Needed 100 times a year: the rear stop for six 152 mm photomasks in a pod's cassette, against which rubber lips press each mask's edge with about 1 N, 6 N in all. From the middle of the door's top, its stop face lies at y = 86 mm, the masks are centred on x = 0 at heights from 21 to 123 mm, and it stands between the door and a top plate whose underside is at z = 138.3 mm and which must hold its upper end. A shell comes down behind it with its inner face at y = 94 mm and a lead-in 104 mm wide; the part works in an ISO class 5 room, is wiped with deionised water, and must drain static into the door.

A flat plate is enough for a stop that sees 6 N. I cut it from dissipative polycarbonate sheet, 92 mm wide and 6 mm thick, so it lies inside the shell's 104 mm lead-in and leaves 2 mm behind it.

Held at both ends, it bends with at most 6 × 138.3 / 4 = 207 N·mm, as if all six masks pressed at mid-height. Over a section modulus of 92 × 6² / 6 = 552 mm³ that is 0.4 MPa. The fixings set the thickness instead: an M3 thread in the lower end has 1.5 mm of plastic on either side.

Two such threads, 60 mm apart and 11 mm deep, pull the plate down onto the door and keep it from turning. At the top, two 2 mm dowels are enough, since the top plate only has to stop it leaning back. They sit in holes 6 mm deep. The two rear upright edges are rounded to 3 mm.

The model, in build123d:

```python
"""Cassette back. z is from the door's top; y is from the plate's own middle, 89 mm behind the door's, so the stop face is at y = -3 here."""

from build123d import *

SLOTS, SLOT_PITCH, FIRST_SLOT = 6, 19.05, 21
LEDGE_ZS = [FIRST_SLOT + k * SLOT_PITCH for k in range(SLOTS + 1)]  # undersides of the six masks, and one pitch more, from which the top plate's height follows
CREST_H = 3
CASSETTE_H = LEDGE_ZS[-1] + CREST_H
BACK_W, BACK_T, BACK_Y = 92, 6, 89
BACK_R = 3
BACK_FIXINGS = [(-30, BACK_Y), (30, BACK_Y)]  # screws below, dowels above
PEG_D = 2
PEG_SEAT = 6
PLASTIC_M3 = 11  # depth of the M3 holes in the lower end
RUN = 0.05
UP = (Align.CENTER, Align.CENTER, Align.MIN)


def over(points, z):
    """Places on a face that looks up."""
    return [Location((x, y, z)) for x, y in points]


def under(points, z):
    """Places on a face that looks down."""
    return [Location((x, y, z), (180, 0, 0)) for x, y in points]


places = [(x, 0) for x, _ in BACK_FIXINGS]
with BuildPart() as back:
    Box(BACK_W, BACK_T, CASSETTE_H, align=UP)
    fillet(back.edges().filter_by(Axis.Z).group_by(Axis.Y)[-1], BACK_R)
    with Locations(*under(places, 0)):
        Hole(3 / 2, PLASTIC_M3)
    with Locations(*over(places, CASSETTE_H)):
        Hole((PEG_D + RUN) / 2, PEG_SEAT)

result = back.part
```
